We need the base of a tracked pool-cleaning robot. It carries the drives, motor box and covers, and dirt enters through it. Datum: pool floor at the robot's middle; x across, y to the tail, z up, in mm.

- Brush: 103 across, axis y -136.5, z 50.7.
- Tracks: x ±102.5 to ±143.5, up to z 102 in front and 112 behind.
- Side frames: inner faces x ±94. Their 7.9 sockets end at x ±106, at y/z -62.5/76.2, -61.5/28.2, 111.6/74.2 and 112.4/37.2; the first two are slotted.
- Shaft bearing, 21 across: y 106.5, z 55.6.
- Motor box feet, x/y: -60/54, 22/54, -60/88, 45/88.
- Cover screws, x/y: ±92/-136, ±100/-72, ±98.5/40, seating at z 136.
- Filter: floor at z 30, intake centred on y -44.
- Drain flaps: two, of 1.5 rubber, close the floor's drains from below; 5.6 holes for their collars at x/y ±22/-10, ±62/-10.
- Cable anchor: tail wall, x -49, z 109, pulling up 100 N against its tie, a 36 x 10 steel plate at z 115 with two screws 26 apart.

Lifting puts 91 N on each front cover screw. Floods with pool water. 40,000 a year.

One moulding must place the brush, drives, motor box and filter relative to each other, so I make a deep injection-moulded tub with a shelf over the tracks. Black ABS suits it, since the covers shade most of it from the sun. Walls are 2.8 mm thick and lean outward by 0.7 degrees for release.

The front wall curves round the brush at 55.5 mm radius, 4.2 mm clear of its flaps. The floor is 14 mm up, and a rim round the suction mouth comes down to 10 mm. From the mouth a 136 x 28 mm duct rises to z 50 for the filter to slip over. Two ribs end 0.4 mm under the filter's floor and carry it if it is pressed down.

Eight tapered pegs enter the side frames' sockets, each cored for a screw. A slide on each side forms them and the shaft's hole. The cover bosses are cored from both ends to avoid thick sections. The tail wall has a tapered notch for the cable anchor, with two ribbed screw bosses beside it.

The part in CadQuery (millimetres):

```python
"""Chassis."""

import math
import cadquery as cq

WALL = 2.5
RIB = 2
DRAFT, SLIGHT, SHUT = 1, 0.6, 3.5  # degrees, on walls, on ribs and cores, and where a mould's halves shut on each other
INSIDE_R = 1.5
SEAM = 0.4  # shadow gap between neighbouring covers
BUTT = 0.05  # behind each gap the covers bear on a land, since the pump draws from the whole body
PILOT = 2.8
CLEAR = 3.9
BOSS = 7.6
FAR = 400  # beyond the robot
WHEELBASE = 258
TRACK_TEETH, FRONT_TEETH, REAR_TEETH = 76, 27, 30
BAND, LUG = 2.4, 3
PITCH = 2 * WHEELBASE / (TRACK_TEETH - (FRONT_TEETH + REAR_TEETH) / 2)
FRONT_R, REAR_R = (teeth * PITCH / math.tau for teeth in (FRONT_TEETH, REAR_TEETH))
TILT = math.asin((REAR_R - FRONT_R) / WHEELBASE)  # of the line through both axles
AXLE_Z = (FRONT_R + REAR_R + BAND) / 2 + LUG  # of that line's middle
FRONT, REAR = -WHEELBASE / 2, WHEELBASE / 2  # stations along that line
MODULE = 1.5
RING_TEETH = 44
PINION_TEETH = 14
BRUSH_TEETH = 34
SHAFT_AT = REAR - MODULE * (RING_TEETH - PINION_TEETH) / 2
BRUSH_AT = FRONT - MODULE * (RING_TEETH - BRUSH_TEETH) / 2
FRAME_IN = 94
FRAME_SCREWS = [(at, side * up) for at, up in ((-62, 24), (112, 18.5)) for side in (-1, 1)]
SPIGOT_END = 106
BEARING_BOSS = 21
BEARING_IN = 82.4
BODY = [
    ((0, -170, 107), (0, -171, 183), (0, -162, 236)),
    ((30, -170, 107), (30, -171, 183), (29, -161, 236)),
    ((55, -169, 107), (55, -170, 183), (54, -160, 236)),
    ((75, -166, 107), (75, -167, 183), (74, -157, 236)),
    ((94.5, -160, 108), (95, -161, 183), (93, -151, 236)),
    ((106, -151.5, 110), (107, -152, 185), (104, -143, 236)),
    ((112, -138.5, 112), (113, -139, 188), (110, -133, 236)),
    ((113, -120, 112), (116, -120, 191), (113, -117, 238)),
    ((113, -96, 112), (119, -96, 194), (115, -95, 242)),
    ((113, -56, 110), (123, -55, 198), (117, -55, 251)),
    ((113, -17, 112), (124, -12, 202), (117, -12, 256)),
    ((111, 24, 113), (122, 34, 209), (115, 33, 258)),
    ((106, 62, 116), (117, 77, 217), (111, 76, 259)),
    ((96, 98, 119), (109, 117, 227), (105, 115, 259)),
    ((86, 122, 120), (99, 144, 232), (95, 140, 258)),
    ((70, 140, 121), (80, 163, 235), (77, 159, 256)),
    ((38, 149, 121), (44, 171, 236), (43, 168, 255)),
    ((0, 150, 121), (0, 173, 236), (0, 170, 255)),
]
HULL_LEVELS = range(100, 251, 15)
SILL = [(-180, 102), (-163, 107), (-145, 113), (-125, 117), (-100, 116), (-65, 111), (0, 112.5), (40, 114.5), (80, 118), (120, 120), (180, 121)]
ARCH = [102, 108, 121, 127, 121, 112]  # the sill's first heights where it rises over the front wheels
ARCH_FROM, ARCH_TO = 82, 106
POSTS = [(x * side, y) for x, y in ((92, -136), (100, -72), (98.5, 40)) for side in (1, -1)]
POST_FOOT = 138
SHELF, LIP, LIP_END = 3, 4.6, -80
FLOOR_Z = 14
TUB = [(92, -130), (92, 118), (68, 143), (30, 147)]
BRUSH_BAY, CHASSIS_WALL, TUB_DRAFT = 55.5, 2.8, 0.7
HOOD_GROOVES, GROOVE_FROM, GROOVE_TO = (-42, 0, 42), -157, -133
GUIDE_FROM, GUIDE_TO, GUIDE_OUT = 54, 92, 117
FRONT_GUIDE = [(-142, 104.5), (-107, 105), (-104, 120), (-145, 120)]  # y, z
INLET_Y, INLET_LONG, INLET_WIDE, INLET_TOP = -44, 136, 28, 50
MOUTH_LONG, MOUTH_WIDE, MOUTH_Z = 170, 36, 10
DIMPLE, DIMPLE_D = (0, 29), 15  # for the sprue, level with the mouth
DRAIN_X, DRAIN_Y, DRAIN_D, DRAIN_STEP = 42, 4, 14, 20
FLAP_BOSS = 9
FLAP_COLLAR = 5.4
FLAP_SEAT = 1.2
REST_X, REST_FROM, REST_TO, REST_GAP = 76.5, -62, 17, 0.4  # two ribs carry the basket when a clogged mesh presses it down
ANCHOR_X = -49
ANCHOR_Z = 109
ANCHOR_NECK = 12
ANCHOR_LONG = 11
TIE_PITCH = 26
TIE_OUT = 5.5
TIE_LONG = 36
TIE_BOSS = 12
BASKET_FLOOR = 30
BLOCK_FEET = [(-60, 54), (22, 54), (-60, 88), (45, 88)]
SIDES = (1, -1)


def lean(height, draft=DRAFT):
    return abs(height) * math.tan(math.radians(draft))


def polar(radius, degrees):
    return radius * math.cos(math.radians(degrees)), radius * math.sin(math.radians(degrees))


def both(half):
    """A closed outline from its +x half, given from front to back."""
    return [*half, *((-x, y) for x, y in reversed(half) if x)]


def oblong(half, front, back, x=0):
    return [(x + half, front), (x + half, back), (x - half, back), (x - half, front)]


def grown(points, by):
    """An anticlockwise outline with each side moved outward."""
    out, spots = [], [complex(*p) for p in points]
    for a, b, c in zip([spots[-1], *spots], spots, [*spots[1:], spots[0]]):
        u, v = (b - a) / abs(b - a), (c - b) / abs(c - b)
        way = (u + v) / (1 + (u * v.conjugate()).real)
        out.append((b.real + by * way.imag, b.imag - by * way.real))
    return out


def outline(points, z, radius=0, grow=0):
    """A wire around the convex outline, grown all round, with round corners."""
    wire = cq.Wire.makePolygon([cq.Vector(x, y, z) for x, y in grown(points, grow)], close=True)
    return wire.fillet2D(radius + grow, wire.Vertices()) if radius else wire


def prism(points, z0, z1, radius=0, grow=0, draft=DRAFT):
    """The outline at z0, narrowing toward z1 by the draft."""
    ends = [outline(points, z, radius, grow - lean(z - z0, draft)) for z in (z0, z1)]
    return cq.Workplane(obj=cq.Solid.makeLoft(ends, True))


def posts(spots, d, z0, z1, draft=DRAFT, plane=cq.Plane.XY()):
    """A boss or a cored hole at each spot: d across at z0, narrowing toward z1 by the draft."""
    (bottom, r0), (top, r1) = sorted([(z0, d / 2), (z1, d / 2 - lean(z1 - z0, draft))])
    if draft:
        post = cq.Solid.makeCone(r0, r1, top - bottom, cq.Vector(0, 0, bottom))
    else:
        post = cq.Solid.makeCylinder(r0, top - bottom, cq.Vector(0, 0, bottom))
    placed = [post.moved(plane.location * cq.Location((x, y, 0))) for x, y in spots]
    return cq.Workplane(obj=cq.Compound.makeCompound(placed))


def side_view(x=-FAR / 2):
    return cq.Workplane("YZ", origin=(x, 0, 0))


def across(points):
    """An outline seen from the side (y, z), run across the whole robot."""
    return side_view().polyline(points).close().extrude(FAR)


def side_wire(line, x, lift, parameters=None):
    """A smooth line seen from the side, closed far above."""
    return (
        side_view(x)
        .spline([(y, z + lift) for y, z in line], parameters=parameters)
        .lineTo(line[-1][0], FAR)
        .lineTo(line[0][0], FAR)
        .close()
    )


def above(line, lift=0):
    return side_wire(line, -FAR / 2, lift).extrude(FAR)


def axle_line(at, up=0):
    """y and z of a station on the line through both axles."""
    return at * math.cos(TILT) - up * math.sin(TILT), AXLE_Z + at * math.sin(TILT) + up * math.cos(TILT)


def drive_plane(side):
    """Where the pieces of a side drive lie: their z is the distance from the robot's middle, their x points to the tail."""
    return cq.Plane((0, *axle_line(0)), (0, math.cos(TILT), math.sin(TILT)), (side, 0, 0))


def ring(points, z):
    """A smooth closed line through the whole outline given, at one height."""
    plan = both([row[1][:2] for row in BODY])
    steps = [0]
    for a, b in zip(plan, [*plan[1:], plan[0]]):
        steps.append(steps[-1] + math.dist(a, b))
    points = [cq.Vector(x, y, z) for x, y in points]
    tail = len(BODY) - 1
    halves = [points[:tail + 1], [*points[tail:], points[0]]]
    return cq.Wire.assembleEdges([
        cq.Edge.makeSpline(half, tangents=[cq.Vector(way, 0, 0), cq.Vector(-way, 0, 0)], parameters=[s - part[0] for s in part], scale=False)
        for half, way, part in zip(halves, (1, -1), (steps[:tail + 1], steps[tail:]))
    ])


def foot(inset, z0, z1, draft=DRAFT):
    """The outline of the body's foot at z0, narrowing toward z1."""
    plan = both([row[0][:2] for row in BODY])
    rings = [ring(grown(plan, -inset - lean(z - z0, draft)), z) for z in (z0, z1)]
    return cq.Workplane(obj=cq.Solid.makeLoft(rings, True))


def sill(lift=0.0):
    """All that lies above the joint between chassis and hull."""
    arch = [(y, high) for (y, _), high in zip(SILL, ARCH)] + SILL[len(ARCH):]
    stations = ((-FAR / 2, arch), (-ARCH_TO, arch), (-ARCH_FROM, SILL), (ARCH_FROM, SILL), (ARCH_TO, arch), (FAR / 2, arch))
    wires = [side_wire(line, x, lift, [y for y, _ in line]).val() for x, line in stations]
    return cq.Workplane(obj=cq.Solid.makeLoft(wires, True))


def brush_bay(grow=0.0):
    """The room that the brush turns in, open below."""
    y, z = axle_line(BRUSH_AT)
    foot_at, middle, crest = ((y + u, z + v) for u, v in (polar(BRUSH_BAY + grow, angle) for angle in (2, 35, 66)))
    return (
        side_view()
        .moveTo(*foot_at)
        .threePointArc(middle, crest)
        .lineTo(crest[0] - 1, POST_FOOT + 10)
        .lineTo(-FAR / 2, POST_FOOT + 10)
        .lineTo(-FAR / 2, 0)
        .lineTo(foot_at[0] + 2, 0)
        .close()
        .extrude(FAR)
    )


def chassis_tub(inset=0.0):
    grow = -lean(SILL[5][1] - FLOOR_Z - inset, TUB_DRAFT) - inset
    tub = prism(both(TUB), FLOOR_Z + inset, POST_FOOT, 8, grow, -TUB_DRAFT).cut(brush_bay(inset))
    # The floor's edges, and those between the brush bay and the side walls
    corners = tub.edges().filter(lambda edge: abs(edge.Center().x) > TUB[0][0] - 7 and edge.Center().y < -70)
    edges = tub.faces("<Z").edges().vals() + corners.vals()
    return tub.newObject(edges).fillet(INSIDE_R + CHASSIS_WALL - inset)


def inlet(grow, z0, z1, draft=DRAFT):
    return prism(oblong(INLET_LONG / 2, INLET_Y - INLET_WIDE / 2, INLET_Y + INLET_WIDE / 2), z0, z1, 4, grow, draft)


def drain_holes(side):
    return [(side * DRAIN_X + k * DRAIN_STEP, DRAIN_Y) for k in (-1, 0, 1)]


def drain_screws(side):
    return [(side * DRAIN_X + k * DRAIN_STEP, DRAIN_Y - DRAIN_D) for k in (-1, 1)]


def anchor_place():
    """On the outside of the tail wall: x runs along it, and y points outward."""
    (x0, y0), (x1, y1) = TUB[2:]
    y = y0 + (y1 - y0) * (abs(ANCHOR_X) - x0) / (x1 - x0)
    return cq.Location((ANCHOR_X, y, ANCHOR_Z), (0, 0, 1), math.degrees(math.atan2(y1 - y0, x0 - x1)))


def anchor_notch():
    """The anchor's way down into the tail wall, and the room for its tie."""
    seat, high = ANCHOR_NECK / 2, POST_FOOT - ANCHOR_Z
    neck = prism(oblong(seat + 0.1, -2 * CHASSIS_WALL, ANCHOR_LONG), -seat, high, draft=-SHUT)
    notch = neck.union(prism(oblong(TIE_LONG / 2 + 1, 0.2, ANCHOR_LONG), seat, high, draft=-SHUT))
    return cq.Workplane(obj=notch.val().moved(anchor_place()))


def tie_screws():
    return [(side * TIE_PITCH / 2, TIE_OUT) for side in SIDES]


floor, low, high = FLOOR_Z + CHASSIS_WALL, HULL_LEVELS[0] - 5, POST_FOOT - RIB

# under the shelf, within its lip
hollow = (
    foot(WALL + 0.6, low - 1, high)
    .union(across([(LIP_END - 20, low), (FAR, low), (FAR, high), (LIP_END + 60, high)]))
    .cut(sill(-SHELF))
    .cut(chassis_tub())
)
# rounded where the shelf meets the tub's long side walls
hollow = hollow.edges().filter(
    lambda edge: abs(abs(edge.Center().x) - TUB[0][0]) < 2 and edge.Center().z > HULL_LEVELS[0] and edge.Length() > 100
).fillet(INSIDE_R)

# carries the hull, and hoods the brush and the tracks
shelf = foot(0.4, high, low).intersect(above(SILL, -LIP).union(across(FRONT_GUIDE))).cut(hollow)

bosses = posts(POSTS, BOSS, high, low, -DRAFT).intersect(sill(-SHELF / 2))

# keep each track's upper run down, ahead of its rear wheel
right, left = (prism(oblong(13, GUIDE_FROM, GUIDE_TO, side * (GUIDE_OUT - 13)), high, low, 5) for side in SIDES)
guides = right.union(left).intersect(above(SILL, -SHELF + 0.3).cut(above(SILL, -0.4)))

# the duct stands in it
room = chassis_tub(CHASSIS_WALL).cut(inlet(WALL, floor, INLET_TOP))
room = room.newObject(room.faces("<Z").val().innerWires()[0].Edges()).fillet(INSIDE_R)
room = room.intersect(foot(0.7, POST_FOOT, 0, TUB_DRAFT))

chassis = (
    chassis_tub()
    .union(shelf)
    .cut(sill(-BUTT))
    .union(guides)
    .cut(room)
    .union(bosses)
    .cut(posts(POSTS, PILOT, high, high - 15, SLIGHT))
    .cut(posts(POSTS, BOSS - 2 * RIB + 0.6, low, high - 15, SLIGHT))
)
groove_room = sill(-1.6)
for x in HOOD_GROOVES:
    groove = prism(oblong(1, GROOVE_FROM, GROOVE_TO, x), low, high, 0.6, draft=-DRAFT)
    chassis = chassis.cut(groove.intersect(groove_room))

# Suction mouth, duct, drains, and seats of the motor block and the basket
mouth = oblong(MOUTH_LONG / 2, INLET_Y - MOUTH_WIDE / 2, INLET_Y + MOUTH_WIDE / 2)
holes = drain_holes(1) + drain_holes(-1)
screws = drain_screws(1) + drain_screws(-1)
chassis = (
    chassis
    .union(prism(mouth, FLOOR_Z, MOUTH_Z, 4, RIB).cut(prism(mouth, MOUTH_Z, FLOOR_Z, 4)))
    .union(posts([DIMPLE], DIMPLE_D, FLOOR_Z, MOUTH_Z, 20))
    .cut(posts([DIMPLE], DIMPLE_D - 2 * RIB, floor, MOUTH_Z + WALL, 20))
    .cut(inlet(0, FLOOR_Z, INLET_TOP))
    .cut(posts(holes, DRAIN_D, FLOOR_Z, floor, 0))
    .union(posts(screws, BOSS, floor, FLOOR_Z + FLAP_BOSS))
    .union(posts(screws, FLAP_COLLAR, FLOOR_Z, FLOOR_Z - FLAP_SEAT))
    .cut(posts(screws, PILOT, FLOOR_Z - FLAP_SEAT, FLOOR_Z + FLAP_BOSS, SLIGHT))
    .union(posts(BLOCK_FEET, BOSS + 2 * RIB, floor, floor + 3))
    .cut(posts(BLOCK_FEET, BOSS + 0.3, floor, floor + 3, -DRAFT))
)
for x, y in BLOCK_FEET:
    chassis = chassis.cut(prism(oblong(BOSS / 2 + 0.3, y - BOSS, y, x), floor, floor + 3, draft=-DRAFT))
chassis = chassis.cut(posts(BLOCK_FEET, CLEAR, FLOOR_Z, floor, 0))
for side in SIDES:
    chassis = chassis.union(prism(oblong(RIB / 2, REST_FROM, REST_TO, side * REST_X), floor, BASKET_FLOOR - REST_GAP, draft=SLIGHT))
chassis = chassis.cut(anchor_notch())

# two ribbed bosses for the tie
tie_place = anchor_place() * cq.Location((0, 0, ANCHOR_NECK / 2))
tie_plane = cq.Plane(tie_place)
for x, y in tie_screws():
    chassis = chassis.union(cq.Workplane(obj=prism(oblong(1.2, -1, y, x), 0, -TIE_BOSS).val().moved(tie_place)))
chassis = (
    chassis
    .union(posts(tie_screws(), BOSS, 0, -TIE_BOSS, plane=tie_plane))
    .cut(posts(tie_screws(), PILOT, 0, -TIE_BOSS, SLIGHT, tie_plane))
)

# spigots for the side frames, and the cross shaft's way out
for side in SIDES:
    plane = drive_plane(side)
    chassis = (
        chassis
        .union(posts(FRAME_SCREWS, BOSS, SPIGOT_END, TUB[0][0] - WALL, -DRAFT, plane))
        .cut(posts(FRAME_SCREWS, PILOT, SPIGOT_END, TUB[0][0] - 1, SLIGHT, plane))
        .cut(posts([(SHAFT_AT, 0)], BEARING_BOSS + SEAM, FRAME_IN, BEARING_IN - 4, 0, plane))
    )

result = chassis
```
